This is the lower half of the case of a mains controller for two vibratory feeders. It carries the power board and takes away the heat of two triacs.

Datum: middle of the underside, x across, y along, z up.
- Case 106 mm wide, 100 mm long; the upper half meets this one at z = 27.5.
- Tooling money covers one large tool for both halves.
- Flat end plates close both ends, with M3 screws at x = ±48.5, z = 3.5.
- Triac tabs lie on the floor at (5, -30) and (28, -30), held by countersunk M3 screws from below; 4.5 W in all.
- Clinched standoffs, 4.2 mm across, at (±40.5, -25) and (±40.5, 44.5).
- Clinched M4 earth stud at (40, -42).
- A label 25 mm high covers the seam on one side and must not stand proud.
- 40 °C air; 3,000 a year.

The floor has to be a heatsink, and one tool has to make both halves, so this is a length of extruded 6063-T6. One rim has a tongue 1.2 x 1.4 mm, the other a groove 1.5 x 1.6 mm. A second length turned over therefore mates with the first.

Walls are 2 mm. A countersink 1.2 mm deep still leaves 0.8 mm of floor under each triac screw. The end screws run in channels of 2.5 mm core, tapped M3 for 9 mm. The channels open towards the inside, because a closed bore would need a hollow die.

A recess 0.3 mm deep on each side, 26 mm high once the halves meet, takes the label below the surface. Three shallow flutes run along each side. After sawing, the floor is drilled and reamed for the standoffs and stud. Anodising follows, with threads, countersinks and the earth seat masked.

The model, in CadQuery:

```python
"""Base shell."""

from math import cos, radians, sin
import cadquery as cq

WIDTH, HEIGHT, LENGTH, CORNER = 106, 55, 100, 3
FLUTE_HEIGHTS, FLUTE_R, FLUTE_DEPTH = (6, 9, 12), 1.5, 0.4
LAND, LAND_DEPTH = 26, 0.3  # recess for the label
WALL = 2
RIM, TONGUE, GROOVE = 3.9, (1.2, 1.4), (1.5, 1.6)  # seam behind the label
PORT_X, PORT_Z, PORT_BOSS, PORT_TOP = 48.5, 3.5, 3, 7  # screw channels
M3, M3_CORE, M3_CLEAR, M3_SINK, TAP_DEPTH = 3, 2.5, 3.4, 5.8, 9
TAP_MOUTH = 3.8
STANDOFF_D = 4.2
STANDOFF_X = 40.5
FLOOR_STANDOFFS = [(x, y) for y in (-25, 44.5) for x in (-STANDOFF_X, STANDOFF_X)]
TRIACS = [(5, -30), (28, -30)]  # tab holes
FLOOR_STUD = (40, -42)
M4 = 4


def polar(r, angle):
    return r * cos(radians(angle)), r * sin(radians(angle))


def flute_centres(heights):
    return [(side * (WIDTH / 2 + FLUTE_R - FLUTE_DEPTH), z) for side in (-1, 1) for z in heights]


def plain_shell():
    """A channel with a tongue on one rim and a groove in the other, so that it mates with itself."""
    outer, inner, seam = WIDTH / 2, WIDTH / 2 - WALL, HEIGHT / 2
    land, step, boss = outer - LAND_DEPTH, seam - LAND / 2, PORT_X - PORT_BOSS
    end = cq.Workplane("XZ", origin=(0, LENGTH / 2, 0))
    port = cq.Workplane("XZ", origin=(PORT_X, LENGTH / 2, PORT_Z))

    half = (
        end.polyline([(0, 0), (outer, 0), (outer, step - LAND_DEPTH), (land, step), (land, seam), (land - RIM, seam),
                      (land - RIM, seam - 3), (inner, seam - 5.5), (inner, PORT_TOP), (boss, PORT_TOP), (boss, WALL), (0, WALL)])
        .close()
        .extrude(LENGTH)
        .edges(cq.selectors.NearestToPointSelector((outer, 0, 0)))
        .fillet(CORNER)
        .edges(cq.selectors.NearestToPointSelector((boss, 0, WALL)))
        .fillet(1)
        .cut(port.circle(M3_CORE / 2).extrude(LENGTH))
        .cut(port.polyline([(0, 0), polar(5, 105), polar(6, 135), polar(5, 165)]).close().extrude(LENGTH))
    )
    flutes = end.pushPoints(flute_centres(FLUTE_HEIGHTS)).circle(FLUTE_R).extrude(LENGTH)
    tongue = (
        end.moveTo(RIM / 2 - land, seam + TONGUE[1] / 2)
        .rect(*TONGUE)
        .extrude(LENGTH)
        .edges("|Y and >Z")
        .fillet(0.4)
    )
    groove = end.moveTo(land - RIM / 2, seam - GROOVE[1] / 2).rect(*GROOVE).extrude(LENGTH)
    return half.mirror("YZ", union=True).cut(flutes).union(tongue).cut(groove)


def tapped_shell():
    shell = plain_shell()
    for end in (-1, 1):
        face = cq.Plane(origin=(0, end * LENGTH / 2, PORT_Z), xDir=(1, 0, 0), normal=(0, end, 0))
        shell = (
            shell.copyWorkplane(cq.Workplane(face))
            .pushPoints([(-PORT_X, 0), (PORT_X, 0)])
            .cskHole(M3, TAP_MOUTH, 90, depth=TAP_DEPTH)
        )
    return shell


underside = cq.Plane(origin=(0, 0, 0), xDir=(1, 0, 0), normal=(0, 0, -1))  # its y runs along -Y
floor = cq.Workplane("XY", origin=(0, 0, WALL))

result = (
    tapped_shell()
    .copyWorkplane(cq.Workplane(underside))
    .pushPoints([(x, -y) for x, y in TRIACS])
    .cskHole(M3_CLEAR, M3_SINK, 90, depth=WALL)
    .copyWorkplane(floor)
    .pushPoints(FLOOR_STANDOFFS)
    .hole(STANDOFF_D)
    .copyWorkplane(floor)
    .pushPoints([FLOOR_STUD])
    .hole(M4)
)
```
